- Carries a servo's motion to the swivelling nozzle of a drone's washing lance, 1:1.
- Datum: the nozzle's swivel axis. The servo's axis is parallel to it, 112 mm behind and 11.5 mm above.
- Both cranks are 11 mm long and point straight down at mid travel; they swing ±30°.
- Each crank has a shoulder screw, 2.96 across, with 2.6 mm between its faces.
- The servo peaks at 2 N m. At the end of travel the link stands 54° to the crank, so it carries 2 / (0.011 × sin 54°) = 225 N, push or pull.
- Play at the nozzle should stay within a few tenths of a degree.
- Always wet, with detergent, and never greased.
- 100 a year.

For a true 1:1 motion the two cranks and the link must form a parallelogram. The hole distance is therefore the distance between the axes, √(112² + 11.5²) = 112.6 mm.

Pushing decides the section. A bar 4 wide and 2.5 thick buckles at about 500 N in nickel silver, against the 225 N load. In aluminium it would be some 280 N, too close. Pulling gives only some 26 MPa, at the eyes.

Nickel silver also runs on stainless screws without grease and doesn't rust. The 2.5 mm thickness leaves 0.1 mm between the screw's faces. The eyes are 6.4 mm across, with holes reamed to 3 mm, which is 0.04 over the screws; two such gaps on an 11 mm crank are about 0.4°.

The outline is laser-cut from sheet and stays flat. Both holes are drilled and reamed in one jig, since their distance matters more than the outline.

The model, in FreeCAD:

```python
"""Link. Origin in the hole for the servo's crank, on the face that lies against the crank; x runs to the hole for the nozzle's crank."""

import math
import FreeCAD as App
import Part
from FreeCAD import Vector

SERVO_AT = (566, 11.5)
LINK_T = 2.5
SWIVEL_X = 678
LINK_L = math.hypot(SWIVEL_X - SERVO_AT[0], SERVO_AT[1])

LINK_EYE, LINK_W = 3.2, 4
LINK_HOLES = [Part.makeCylinder(3 / 2, LINK_T + 2, Vector(x, 0, -1)) for x in (0, LINK_L)]

# The bar's sides run into the eyes at this distance from the eyes' centres
y = LINK_W / 2
dx = math.sqrt(LINK_EYE**2 - y**2)
a, b = Vector(dx, -y, 0), Vector(LINK_L - dx, -y, 0)
c, d = Vector(LINK_L - dx, y, 0), Vector(dx, y, 0)
outline = Part.Wire([
    Part.LineSegment(a, b).toShape(),
    Part.Arc(b, Vector(LINK_L + LINK_EYE, 0, 0), c).toShape(),
    Part.LineSegment(c, d).toShape(),
    Part.Arc(d, Vector(-LINK_EYE, 0, 0), a).toShape(),
])

link = Part.Face(outline).extrude(Vector(0, 0, LINK_T))
link = link.cut(LINK_HOLES)

result = link
Part.show(result)
```
